Background: a wall lamp has a folded steel box, 120 mm wide and 152 mm high, over its wiring. This part is the visible trim on the front of that box, between it and the lamp's pivot block.

Requirements, from the plate's centre:
- Hide from the front the screw heads that stand out 3.1 mm from the box's sides.
- Stay within 160 mm width and 190 mm height.
- The block's footprint is 28.6 × 80 mm, centred. Its screws come through from behind: M5 at 32.5 mm above and 14 mm below, M4 at 16 mm above.
- A 10 mm passage for the leads, 25 mm below, matches one in the block.
- The block brings a tipping moment of up to 7 N m.
- Black, dry indoor rooms, within reach of hands.
- 4,000 a year.

The plate has two jobs: to look flat and to stiffen the front of a thin box where the block pulls on it. A sheet of DC01 steel, 1.9 mm thick, does both. If the block tips about its lower edge, the upper screw pulls about 7 N m / 72 mm = 97 N, and the plate and the box's floor share it.

At 140 × 171.5 mm it overhangs the box by 10 mm at the sides and about as much above and below, so the side screws disappear behind it. The corners are rounded to 1.5 mm for the hand.

The outline and all four holes are cut by laser in one go: 5.5 mm for the M5 screws, 4.5 mm for the M4, 10 mm for the leads. The part is deburred and spot-welded to the box from behind, which leaves no fastener on the face, and then both are powder-coated together.

The part in CadQuery (millimetres):

```python
"""Face plate."""

import cadquery as cq

PLATE_H = 171.5
PLATE_T = 1.9
PLATE_W = 140
PLATE_R = 1.5
CLEAR = {4: 4.5, 5: 5.5}  # clearance holes
BLOCK_H = 80
SCREW_Z, EARTH_Z, PASSAGE_Z, PASSAGE_D = (26, 72.5), 56, 15, 10  # screws, and the way of the leads
BACK_HOLES = [(z - BLOCK_H / 2, thread) for z, thread in zip((*SCREW_Z, EARTH_Z), (5, 5, 4))]  # height from the middle, thread
PASSAGE_Y = PASSAGE_Z - BLOCK_H / 2

plate = (
    cq.Workplane("XY")
    .box(PLATE_W, PLATE_H, PLATE_T, centered=(True, True, False))
    .edges("|Z")
    .fillet(PLATE_R)
)
for y, thread in BACK_HOLES:
    plate = plate.cut(cq.Workplane("XY").center(0, y).circle(CLEAR[thread] / 2).extrude(PLATE_T))
plate = plate.cut(cq.Workplane("XY").center(0, PASSAGE_Y).circle(PASSAGE_D / 2).extrude(PLATE_T))

result = plate
```
